- Needed: 25 a year of the tube in which vapour is split at 680 to 700 °C, under vacuum.
- Datum: the inlet end, x = 0, on the tube's axis.
- A reducer at the inlet and an outlet piece at the far end each take the tube in a socket of 76.3 mm bore, 4 mm deep. The socket floors lie at x = 0 and x = 1,124. Their bores will be matched to the tube.
- An electric furnace heats x = 144 to 1,004. Fibre plugs of 76.1 mm bore close round the tube for 40 mm beyond each end.
- A saddle of 76.1 mm bore grips it at x = 1,084. The inlet end is free to slide.
- Six heat screens, 69 mm across, stand inside between x = 14 and 141. The first is fixed to the tube.
- Outside is air at 0.101 MPa, inside organic vapour. A heating tape covers x = 4 to 49.

Temperature decides this part; pressure hardly matters. At 700 °C in air the wall must resist scaling for years, so I chose 310 stainless, which is made for such heat. The tube is sawn from stock, 76.1 × 3 mm and 1,124 mm long, and passivated after welding.

Air stresses the wall by only 0.101 × 38 / 3 = 1.3 MPa. Taking a hot modulus of 130 GPa, a long tube buckles at about 2 × 130,000 / 0.91 × (3 / 73.1)³ = 20 MPa. The 3 mm wall therefore has metal to spare for scale.

Its bore is 70.1 mm, so the 69 mm screens slide in with 1.1 mm of play.

The heated length grows by 0.86 × 17×10⁻⁶ × 670 = 9.8 mm. I keep the outside plain, without collars or lugs, so that the tube can slide through the plug on its free side.

The part in build123d (millimetres):

```python
"""Pyrolysis tube. It is drawn along z with its inlet end on z = 0, so the brief's x is z here."""

from build123d import *

PYRO_D = 76.1
PYRO_WALL = 3
PYRO_L = 1124
RIGHT = (1, 0, 0)
BACK = (0, 1, 0)
UP = (0, 0, 1)
CUT = Mode.SUBTRACT


def at(origin, z=UP, x=None):
    """The place whose z axis points along z."""
    return Plane(origin, x_dir=x or (BACK if abs(z[0]) == 1 else RIGHT if z[0] == 0 else UP), z_dir=z).location


def rods(d, starts, way, length, mode=Mode.ADD):
    if starts:
        with Locations([at(start, way) for start in starts]):
            Cylinder(d / 2, length, align=(Align.CENTER, Align.CENTER, Align.MIN), mode=mode)


def disc(d, z0, z1, centres=((0, 0),), mode=Mode.ADD):
    rods(d, [(x, y, z0) for x, y in centres], UP, z1 - z0, mode)


def holes(d, z0, z1, centres=((0, 0),)):
    disc(d, z0, z1, centres, CUT)


d = PYRO_D
wall = PYRO_WALL
length = PYRO_L

with BuildPart() as tube:
    disc(d, 0, length)
    holes(d - 2 * wall, 0, length)

result = tube.part
```
